We need a stand for the motor that drives the robot's lift screw by belt. The motor stands upright with its shaft down. Datum: the shaft's axis and the top of the base; x points away from the screw.

- Motor: 60 mm square, 1.3 kg, pilot 50 x 3 mm, four M5 on a 70 mm circle at 45°, shaft 30 mm long.
- Pulley on the shaft: 32 mm across, from 3.6 to 23.9 mm above the base. Its belt leaves toward -x.
- Base: M4 threads at x -22 and 11 mm, y ±36.5 mm.

The belt is tensioned by shifting the motor 3 mm along x. Peak torque is 1.6 N m at a 14.3 mm radius, so the belt pulls 112 N. A round cover, 120.5 mm in radius inside, has its centre at x -60.6, y 44 mm, and a post's corner stands at x 6.3, y -43.1 mm. A valve bracket's foot, 3 mm thick, also lies on the base; its corner next to the mount is rounded to 3 mm about x 25.8, y 37.5 mm. Clean room, 15 to 40 °C; 300 a year.

I made the mount a bridge: the motor stands on its roof, and pulley and belt run in a tunnel below. It is milled from 6061-T6 on two sides, which suits 300 a year without tooling.

The block is 62 mm square and 33 mm high, so the 30 mm shaft ends 3 mm above the base. The tunnel is 38 mm wide and 25 mm high. That leaves 3 mm to each side of the 32 mm pulley and about 1 mm above it. The legs are 12 mm thick, and the motor's four M5 threads run down into them, not into the 8 mm roof. A recess of 50 x 3.5 mm centres the motor.

Feet 8 mm thick stand out 11 mm on both sides, where their screws can be reached beside the motor. Their slots are 7.5 mm long for M4, enough for the 3 mm of belt adjustment, 1.5 mm each way. The feet's corners away from the screw are cut at 45°, from x 25, y ±31 to x 14, y ±42 mm. A full one on the -y side would reach 125.6 mm from the cover's centre and strike it.

On the +y side the valve bracket's foot sets the size of the cut. A cut 3 mm further from the screw would clear that foot by less than 0.1 mm, and the mount couldn't move outward to tension the belt: 1.5 mm out, the two would overlap by 1 mm. This one leaves 1.1 mm with the mount fully out. The -y side has the same cut.

The part in FreeCAD (millimetres):

```python
"""Lift motor mount. Slides on its two slotted feet to tension the belt."""

import math
import FreeCAD as App
import Part
from FreeCAD import Vector

UP = Vector(0, 0, 1)
DOWN = Vector(0, 0, -1)
SIDES = (-1, 1)


def bolt_circle(d, count, start=0):
    angles = [math.radians(start + 360 * k / count) for k in range(count)]
    return [(d / 2 * math.cos(a), d / 2 * math.sin(a)) for a in angles]


def level(points, z):
    return [Vector(x, y, z) for x, y in points]


PITCH = {2.5: 0.45, 3: 0.5, 4: 0.7, 5: 0.8, 6: 1}
CLEAR = {2.5: 2.9, 3: 3.4, 4: 4.5, 5: 5.5, 6: 6.6}
EDGE = 0.5
TENSION = 3  # length over which a motor is shifted to tension its belt
MOUNT_W, MOUNT_H, MOUNT_CORNER, MOUNT_BORE, MOUNT_TUNNEL = 62, 33, 3, 34, (38, 25)
MOUNT_FOOT, MOUNT_FOOT_T, MOUNT_BOLTS = 11, 8, [(x, s * 36.5) for x in (-22, 11) for s in SIDES]
LIFT_MOTOR = dict(square=60, bolts=70, screw=5, pilot=50, pilot_h=3, flange=7.5, shaft=14, shaft_l=30, key=5, length=116, encoder=56)


def drill(shape, d, depth, mouths):
    for mouth in mouths:
        shape = shape.cut(Part.makeCylinder(d / 2, depth, mouth, DOWN))
    return shape


def tap(shape, m, depth, mouths):
    """A blind thread, with its core hole three pitches deeper."""
    shape = drill(shape, m, depth, mouths)
    return drill(shape, m - PITCH[m], depth + 3 * PITCH[m], mouths)


def bore(shape, d, depth, mouths):
    """A reamed or bored hole, with its lead-in."""
    shape = drill(shape, d, depth, mouths)
    for mouth in mouths:
        shape = shape.cut(Part.makeCone(d / 2 + EDGE, d / 2, EDGE, mouth, DOWN))
    return shape


def slot(length, width, centre, height):
    r = width / 2
    a = length / 2 - r
    edges = [
        Part.LineSegment(Vector(-a, -r, 0), Vector(a, -r, 0)),
        Part.Arc(Vector(a, -r, 0), Vector(a + r, 0, 0), Vector(a, r, 0)),
        Part.LineSegment(Vector(a, r, 0), Vector(-a, r, 0)),
        Part.Arc(Vector(-a, r, 0), Vector(-a - r, 0, 0), Vector(-a, -r, 0)),
    ]
    face = Part.Face(Part.Wire([e.toShape() for e in edges]))
    return face.extrude(UP * height).translated(centre)


half, side = MOUNT_W / 2, MOUNT_W / 2 - MOUNT_CORNER

part = Part.makeBox(MOUNT_W, MOUNT_W, MOUNT_H, Vector(-half, -half, 0))
part = part.makeChamfer(MOUNT_CORNER, [e for e in part.Edges if e.BoundBox.ZLength > 1])

# The 45 degree cut clears the valve bracket's foot with the mount fully out
foot = [(side, side), (side - MOUNT_FOOT - MOUNT_CORNER, half + MOUNT_FOOT), (-half, half + MOUNT_FOOT)]
foot += [(x, -y) for x, y in foot[::-1]]
feet = Part.Face(Part.makePolygon(level(foot + foot[:1], 0))).extrude(UP * MOUNT_FOOT_T)
corners = [e for e in feet.Edges if e.BoundBox.ZLength > 1 and e.CenterOfMass.x < -half + 0.01]
feet = feet.makeFillet(MOUNT_CORNER, corners)
part = part.fuse(feet).removeSplitter()

part = part.cut(Part.makeBox(MOUNT_W, *MOUNT_TUNNEL, Vector(-half, -MOUNT_TUNNEL[0] / 2, 0)))
part = bore(part, LIFT_MOTOR["pilot"], LIFT_MOTOR["pilot_h"] + 0.5, [Vector(0, 0, MOUNT_H)])
part = drill(part, MOUNT_BORE, MOUNT_H, [Vector(0, 0, MOUNT_H)])
part = tap(part, LIFT_MOTOR["screw"], 10, level(bolt_circle(LIFT_MOTOR["bolts"], 4, 45), MOUNT_H))
for centre in level(MOUNT_BOLTS, 0):
    part = part.cut(slot(CLEAR[4] + TENSION, CLEAR[4], centre, MOUNT_FOOT_T))

result = part.removeSplitter()
Part.show(result)
```
